A small desk catapult needs something to stand on. This piece carries the toy, and it stops the throwing strip when a finger presses it right down.

Datum: middle of the far end, top face; x runs toward the player.

- A block 65 x 40 mm, corners R1.5, stands on the top face, flush with the far end, and is glued there.
- Two 3 x 25 countersunk wood screws, heads 6 mm across, come from below at x = 32.5, y = ±10 into pilot holes 19 mm deep in the block.
- The strip, 40 mm wide, comes down with its tip at x = 241. The finger presses at about x = 235 with about 10 N, and the toy must not tip.
- A hand steadies the toy beside the strip.
- The other pieces weigh 150 g, with their mass centre about 100 mm above the top face. The whole may weigh 250 g and must stand on a 10 degree tilt.
- Box inside: 270 x 120 mm.
- Must not scratch tables; used by children indoors.
- 3,000 a year.

The finger's position sets the length. At 240 mm the plank reaches past x = 235, so the press acts over it, and the strip's tip lands on its end.

Width is 60 mm, which leaves 10 mm on each side of the strip for the steadying hand and is ample for the tilt.

Thickness is bounded from both sides. The screw heads are sunk 0.5 mm into the underside, so in a 7 mm plank the points reach 18.5 mm into the 19 mm pilots; a 6 mm plank would let them bottom. At 12 mm, the plank alone would weigh about 120 g, over the 100 g left for it.

It is acacia, routed from a planed board and varnished, except under the block, where the wood stays bare for the glue. Both 3.4 mm holes and their 7 mm countersinks are cut from below in one set-up. Edges are rounded to R1, the player's corners to R12, and the far corners to R1.5 to follow the block.

The part in CadQuery (millimetres):

```python
"""Base. Origin: middle of the far end, on the underside; z runs up, so the top face is at z = 7."""

import cadquery as cq

EASE, CORNER_R = 1, 1.5                    # radii of handled edges and corners
BASE_L, BASE_W, BASE_T, BASE_R = 240, 60, 7, 12
BLOCK_L = 65
SCREW_PITCH = 20
CLEAR_D = 3.4
SINK_D = 7
SCREWS = [(BLOCK_L / 2, side * SCREW_PITCH / 2) for side in (-1, 1)]

base = (
    cq.Workplane("XY")
    .box(BASE_L, BASE_W, BASE_T, centered=(False, True, False))
    .edges("|Z and >X").fillet(BASE_R)
    .edges("|Z and <X").fillet(CORNER_R)
    .faces("<Z or >Z").edges().fillet(EASE)
    .faces("<Z").workplane(origin=(0, 0, 0))
    .pushPoints(SCREWS)
    .cskHole(CLEAR_D, SINK_D, 90)
)

result = base
```
